Two upright posts carry the sensor head of a driverless truck above its console. A cross member has to hold them parallel.

- The posts are steel box section, 40 mm wide and 80 mm deep along the truck. Their facing sides are 680 mm apart.
- The member's top is level with the console's top edge, 1,390 mm above the floor.
- A sheet panel between the posts ends at 1,340 mm and should meet the member's underside.
- A driver may lean on its middle with 500 N.
- Front and rear faces should be flush with the posts, since the console's cover lies against the rear ones.
- The frame works indoors and needs protection against rust.
- 100 a year.

The gap, the post depth and the two heights leave a space 680 mm long, 80 mm deep and 50 mm high. A standard box section of 80 × 50 × 4 mm fills it, so the rail is a single square-cut length of S235 with no machining.

Leaning on the middle gives 500 N × 680 mm / 4 = 85 N m. With a section modulus of 14,900 mm³ the stress is 5.7 MPa. Strength is no concern; the rail is there for squareness. Its ends are welded to the posts all round, and the 50 mm between the upper and lower seams resists sideways racking. The rear seams are ground flush, because the console's cover lies on them.

A flat bar would give the posts almost no such hold. The closed section also needs no end plates, because the posts close it. It is coated with the rest of the frame.

The model, in build123d:

```python
"""Portal rail, drawn on end: x runs along the truck, y up, and z across it from post to post. The origin is the middle of one end."""

import math
from build123d import *

POST_X = 360
POST_W = 40
POST_D = 80


def outline(points):
    """A closed outline through (u, v) or (u, v, corner radius)."""
    corners = []
    for before, here, after in zip(points[-1:] + points[:-1], points, points[1:] + points[:1]):
        p = Vector(*here[:2])
        if len(here) < 3 or not here[2]:
            corners.append([p])
            continue
        a, b = (Vector(*before[:2]) - p).normalized(), (Vector(*after[:2]) - p).normalized()
        half = math.acos(a.dot(b)) / 2
        leg = here[2] / math.tan(half)
        corners.append([p + a * leg, p + (a + b).normalized() * (here[2] / math.sin(half) - here[2]), p + b * leg])
    with BuildSketch() as sketch:
        with BuildLine():
            for here, after in zip(corners, corners[1:] + corners[:1]):
                if len(here) == 3:
                    ThreePointArc(*here)
                if (after[0] - here[-1]).length > 1e-5:
                    Line(here[-1], after[0])
        make_face()
    return sketch.sketch


def oblong(u0, u1, v0, v1, r=0):
    return outline([(u0, v0, r), (u1, v0, r), (u1, v1, r), (u0, v1, r)])


def block(x0, x1, y0, y1, z0, z1, r=0, mode=Mode.ADD):
    extrude(Plane.XY.offset(z0) * oblong(x0, x1, y0, y1, r), z1 - z0, mode=mode)


def cut_through(sketch, reach=500):
    extrude(sketch, reach, both=True, mode=Mode.SUBTRACT)


def box_section(w, h, wall, length):
    block(-w / 2, w / 2, -h / 2, h / 2, 0, length, 1.5 * wall)
    cut_through(oblong(wall - w / 2, w / 2 - wall, wall - h / 2, h / 2 - wall, wall / 2), length + 1)


with BuildPart() as rail:
    box_section(POST_D, 50, 4, 2 * POST_X - POST_W)

result = rail.part
```
